Upright for the electrics bay of a floor-standing optical workstation. It stands between two horizontal steel rails of the welded frame. A front panel and a rear mounting plate with the electrics are screwed to it.

- Heights are measured from the top of the lower rail. The upper rail's underside is at 555 mm.
- Both rails are 60 mm square mild steel tube. The post's front face lies flush with theirs.
- Front panel screws: M5, on the post's centre line, at 100, 225, 350 and 475 mm.
- Mounting plate screws: M5, on the rear centre line, at 330 and 530 mm. The plate's front lies 40 mm behind the panel.
- Three posts share about 7 kg of plate and electrics.
- Indoor use.
- 36 a year.

The 40 mm between panel and mounting plate sets the section: a 40 mm square tube lets both bolt straight to its faces, with no spacers. 

Mild steel S235 welds to the rails. The tube is sawn square to 555 mm, so it drops between the rails and needs no end plates.

The load of a few kilograms would allow a thin wall. The threads decide it: a 5 mm wall holds six turns of M5, so the screws need no nuts inside a closed tube. Four holes are drilled and tapped in front and two behind, each through one wall only. All three posts carry the full set of holes, so there is one part to saw and no wrong place to weld it.

The model, in build123d:

```python
"""Rack post."""

from functools import cache
from build123d import *

UP, DOWN, RIGHT, LEFT, REAR, FRONT = (Vector(v) for v in ((0, 0, 1), (0, 0, -1), (1, 0, 0), (-1, 0, 0), (0, 1, 0), (0, -1, 0)))
CUT = Mode.SUBTRACT


def span(size, middle=0):
    return middle - size / 2, middle + size / 2


TUBE, TUBE_WALL, TUBE_R, RAIL_Z = 60, 5, 10, (105, 720)
PANEL_SCREW = 5
POST = 40
POST_Z = (RAIL_Z[0] + TUBE / 2, RAIL_Z[1] - TUBE / 2)
RACK_ROWS = (235, 360, 485, 610)
BACKPLATE_ROWS = (465, 665)


def outline(plane, corners):
    """A polygon; a third number rounds that corner."""
    with BuildSketch(plane) as sketch:
        Polygon(*[corner[:2] for corner in corners], align=None)
        for u, v, radius in (corner for corner in corners if len(corner) == 3):
            fillet(sketch.vertices().sort_by_distance((u, v, 0))[0], radius)
    return sketch.sketch


def oblong(u, v, radius=0):
    return [(*corner, radius) if radius else corner for corner in ((u[0], v[0]), (u[1], v[0]), (u[1], v[1]), (u[0], v[1]))]


def prism(plane, corners, bounds, mode=Mode.ADD):
    low, high = sorted(bounds)
    extrude(outline(plane.offset(low), corners), high - low, dir=plane.z_dir, mode=mode)


def facing(point, way):
    return Plane(point, z_dir=way).location


def boss(points, way, d, length, mode=Mode.ADD):
    with Locations(*[facing(point, way) for point in points]):
        Cylinder(d / 2, length, align=(Align.CENTER, Align.CENTER, Align.MIN), mode=mode)


def drill(points, way, d, depth):
    """Holes into a face that looks along way."""
    boss(points, -Vector(way), d, depth, CUT)


def box_tube(plane, size, wall, radius, bounds):
    prism(plane, oblong(span(size), span(size), radius), bounds)
    prism(plane, oblong(span(size - 2 * wall), span(size - 2 * wall), radius - wall), bounds, CUT)


@cache
def make_rack_post():
    with BuildPart() as post:
        box_tube(Plane.XY, POST, TUBE_WALL, TUBE_R, (0, POST_Z[1] - POST_Z[0]))
        drill([(0, -POST / 2, z - POST_Z[0]) for z in RACK_ROWS], FRONT, PANEL_SCREW, TUBE_WALL)
        drill([(0, POST / 2, z - POST_Z[0]) for z in BACKPLATE_ROWS], REAR, PANEL_SCREW, TUBE_WALL)
    return post.part


result = make_rack_post()
```
